- Seat for a relief valve in the top of an underwater hull. The valve is taken out to draw a test vacuum and to let air in before opening.
- Datum: the hull's outside skin, on the hull's axis.
- Hull: aluminium, 2.5 mm thick, crowned to a 600 mm radius, with a 12.2 mm hole.
- Valve: M5 thread 10 mm long; head 9.5 mm in diameter and 1.7 mm high, turned by a key from above; it seals on a 5 x 1.5 O-ring under the head.
- The valve's head should not stand proud where hands and lines pass.
- Leads run inside, 14 mm below the datum.
- Fresh water at 0.1 MPa outside; at most 35 mbar of overpressure inside.
- Quantity: one a year.

A 2.5 mm skin is too thin to hold an M5 valve and its seal, so a turned aluminium port carries both. It is anodised black.

The head is 20 mm across and 4 mm high, with its edge rounded to 2.5 mm so that lines slide over it. A well 11 mm wide and 2.8 mm deep sinks the valve's head 1.1 mm below the rim. Under it a pocket 8.8 mm wide and 1.15 mm deep squeezes the 1.5 mm cord by 23%.

The shank has an M12 x 1 thread and is 11 mm long. That is enough for a thin 6 mm nut inside the skin and stays 3 mm clear of the leads. An undercut of 10.6 mm next to the head lets the thread finish cleanly. The head is bedded in sealant, which fills the 0.08 mm that the crown falls away at its edge.

CAD program (CadQuery, mm):

```python
"""Vent port."""

import cadquery as cq

THREAD_LEAD = 0.7
VENT_D, VENT_H, VENT_EDGE, VENT_WELL_D, VENT_WELL = 20, 4, 2.5, 11, 2.8
VENT_THREAD = 12
VENT_SHANK = 11
VENT_SEAL_D = 8.8
VENT_SEAL_H = 1.15
VENT_NECK, VENT_NECK_D = 2, VENT_THREAD - 2 * THREAD_LEAD


def section(*points):
    """Half section of a round piece, in radius and height."""
    return cq.Workplane("XZ").polyline(points).close()


well = VENT_H - VENT_WELL
port = (
    section((5 / 2, -VENT_SHANK), (VENT_NECK_D / 2, -VENT_SHANK), (VENT_THREAD / 2, THREAD_LEAD - VENT_SHANK), (VENT_THREAD / 2, -VENT_NECK), (VENT_NECK_D / 2, -VENT_NECK),
            (VENT_NECK_D / 2, 0), (VENT_D / 2, 0), (VENT_D / 2, VENT_H), (VENT_WELL_D / 2, VENT_H), (VENT_WELL_D / 2, well),
            (VENT_SEAL_D / 2, well), (VENT_SEAL_D / 2, well - VENT_SEAL_H), (5 / 2, well - VENT_SEAL_H))
    .revolve(360, (0, 0, 0), (0, 1, 0))
    .faces(">Z")
    .edges(cq.selectors.RadiusNthSelector(-1))
    .fillet(VENT_EDGE)
)

result = port
```
